Side play in a height gauge's slider would tilt its scriber and falsify the reading. This part takes up that play and brakes the slider.

- Work in the 2 mm gap between the column's right edge, 15 mm deep and hardened, and the slider's side wall.
- The wall is 104 mm tall and 6 mm thick, with 1 mm free beyond each end. Heights count from its lower end.
- M4 set screws come through the wall at 23.5 and 80.5 mm. Under them, press on the column with about 42 N in all.
- Hold up a slider of 6 N by friction, at a coefficient of about 0.15 on both column edges.
- At 96 mm, 3 mm behind the column's middle plane, a clamp screw with a 5.4 mm tip presses with up to 980 N. Keep it from marking the column.
- Travel with the slider in both directions.
- 4,000 a year; light oil and fine dust.

One strip of phosphor bronze, 12 mm wide and 0.5 mm thick, does three jobs: spring, brake lining and clamp pad. Bronze is springy and slides well on hardened steel. The strip is lasered flat, then bent with inner radii of twice its thickness so that it does not crack.

Two bows, 22 mm long, stand 1 mm high under the set screws. Each has a stiffness of 48 × 110,000 × 0.125 / 22³ = 62 N/mm, so 0.34 mm of squeeze gives 21 N. The stress is then 21 × 22/4 / 0.5 = 230 MPa. Friction on both column edges comes to 2 × 42 × 0.15 = 13 N, twice the slider's weight.

Above the upper bow the strip is flat against the column, and the clamp screw presses there on bronze instead of on the ground edge.

Both ends turn outward over the ends of the wall with 0.2 mm of clearance, so the slider carries the strip along.

The model, in OpenSCAD:

```openscad
// Gib spring. X runs up the wall, whose lower end is at X = 6, so heights here are 6 more than in the brief.
// Z points from the column to the wall, from the middle of the flat strip's thickness.

$fn = 96;

FRAME_Y = [6, 110];
GIB_W = 12;
GIB_T = 0.5;
GIB_SCREWS = [29.5, 86.5];
BOW_L = 22;
BOW_H = 1;

function grown(span, by) = [span[0] - by, span[1] + by];

GIB_ENDS = grown(FRAME_Y, 0.2 + GIB_T / 2);
GIB_PATH = [
    [GIB_ENDS[0], 5],
    [GIB_ENDS[0], 0],
    for (y = GIB_SCREWS, k = [-1:1]) [y + k * BOW_L / 2, k == 0 ? BOW_H : 0],
    [GIB_ENDS[1], 0],
    [GIB_ENDS[1], 5]
];

function heading(a, b) = atan2(b[1] - a[1], b[0] - a[0]);
function left(angle) = [-sin(angle), cos(angle)];

// Arc at corner b of the line a-b-c, shifted d to the left of the line
function bend(a, b, c, r, d) =
    let (
        h = heading(a, b),
        turn = heading(b, c) - h,
        s = sign(turn),
        centre = b - r * tan(abs(turn) / 2) * [cos(h), sin(h)] + s * r * left(h),
        steps = ceil(abs(turn) / 360 * $fn)
    )
    [for (i = [0:steps]) centre - (s * r - d) * left(h + turn * i / steps)];

// The whole line with rounded corners, shifted d to its left
function side(path, r, d) =
    let (n = len(path) - 1)
    [
        path[0] + d * left(heading(path[0], path[1])),
        for (i = [1:n - 1]) each bend(path[i - 1], path[i], path[i + 1], r, d),
        path[n] + d * left(heading(path[n - 1], path[n]))
    ];

function reversed(points) = [for (i = [len(points) - 1:-1:0]) points[i]];

// Feature: a strip along a centre line, with inner radii of twice its thickness.
module bent(path, t, width) {
    rotate([90, 0, 0])
        linear_extrude(height = width, center = true)
            polygon(concat(
                side(path, 2.5 * t, -t / 2),
                reversed(side(path, 2.5 * t, t / 2))
            ));
}

bent(GIB_PATH, GIB_T, GIB_W);
```
